Design the open box of a drone's removable battery; a flat lid with a locating lip closes it permanently. Datum: middle of the seat, y aft, z up.

Inside lie three soft pouch cells, each 34 × 100 × 8.7 mm, stacked flat with their middle at y = −3.6. Behind them, after a 1 mm gap, stands a protection board 32 mm wide, 4 mm thick and 21 mm high, which needs backing. Two leads leave aft through a rubber strain relief; its groove takes a wall of 1 mm over 8 mm width and 5 mm below the lid.

The pack drops between ribs that leave 38.4 × 111.4 mm at the seat and are 14 mm high. Above them there's room for 44 × 118 mm, 45 mm high. A 20 mm strap holds it down. The pack weighs 214 g and sees 10 g on landing, so 21 N. It must resist fire and survive the post. 10,000 a year.

Pouch cells have no shell of their own, so the case is what protects them from strap, ribs and fingers. Flame-retardant PC-ABS is tough, and it welds to a lid of the same material.

It's injection moulded with an even 1 mm wall: 39 × 112 mm at the rim and 29 mm high. The 1° of draft narrows the foot to 38 × 111 mm, so the pack starts loosely between the ribs and ends with 0.2 mm a side. The lower outside edges are rounded to 1.5 mm to help it in.

The cells stack to 26.1 mm in 28 mm of depth. That leaves almost 2 mm for glue and some swelling. They have 1 mm beside them at the floor, where the inside corner is rounded to 0.5 mm.

Two ribs, 18 mm high, stand between the end wall and the board, so the cells can't bend it when the parcel drops on that end. A notch in the rim, 8 × 5 mm, takes the strain relief from above, and the lid then shuts it in.

CAD program (build123d, mm):

```python
"""Battery case."""

from build123d import *

DRAFT, FOAM_DRAFT, RIB_DRAFT = 1, 2, 0.5
GLUE = 0.1
BATTERY_L = 112
BATTERY_W = 39
BATTERY_H = 29
BATTERY_WALL = 1
BATTERY_R = 3
NOTCH_W = 8
NOTCH_H = 5
TAB_L = 1
BACKING_X = 11
CELL_SIZE, CELL_Y, PROTECTOR_SIZE = (34, 100, 8.7), -3.6, (32, 4, 21)


def level(z):
    return Plane.XY.offset(z)


def pocket(at, length, width, depth, taper=FOAM_DRAFT, corner=1):
    """A rounded box from its floor at `at`, opening up (depth > 0) or down."""
    with BuildPart() as part:
        with BuildSketch(Plane(at if depth > 0 else at * Rot(180, 0, 0))):
            RectangleRounded(length, width, corner) if corner else Rectangle(length, width)
        extrude(amount=abs(depth), taper=-taper)
    return part.part


with BuildPart() as case:
    with BuildSketch(level(BATTERY_H)):
        RectangleRounded(BATTERY_W, BATTERY_L, BATTERY_R)
    extrude(amount=-BATTERY_H, taper=DRAFT)
    with BuildSketch(level(BATTERY_H)):
        RectangleRounded(BATTERY_W - 2 * BATTERY_WALL, BATTERY_L - 2 * BATTERY_WALL, BATTERY_R - BATTERY_WALL)
    extrude(amount=BATTERY_WALL - BATTERY_H, taper=DRAFT, mode=Mode.SUBTRACT)
    fillet(case.edges().filter_by_position(Axis.Z, BATTERY_WALL - 0.01, BATTERY_WALL + 0.01), BATTERY_WALL / 2)
    fillet(case.edges().group_by(Axis.Z)[0], 1.5 * BATTERY_WALL)
    with Locations((0, BATTERY_L / 2, BATTERY_H)):
        Box(NOTCH_W, 2 * BATTERY_R, 2 * NOTCH_H, mode=Mode.SUBTRACT)  # notch for the leads' strain relief
    board_back = CELL_Y + CELL_SIZE[1] / 2 + TAB_L + PROTECTOR_SIZE[1] + GLUE
    deep = BATTERY_L / 2 - BATTERY_WALL + 0.2 - board_back
    for side in (1, -1):  # ribs behind the protection board
        add(pocket(Pos(side * BACKING_X, board_back + deep / 2, BATTERY_WALL), BATTERY_WALL + 0.3, deep, PROTECTOR_SIZE[2] - 3, -RIB_DRAFT, 0))

result = case.part
```
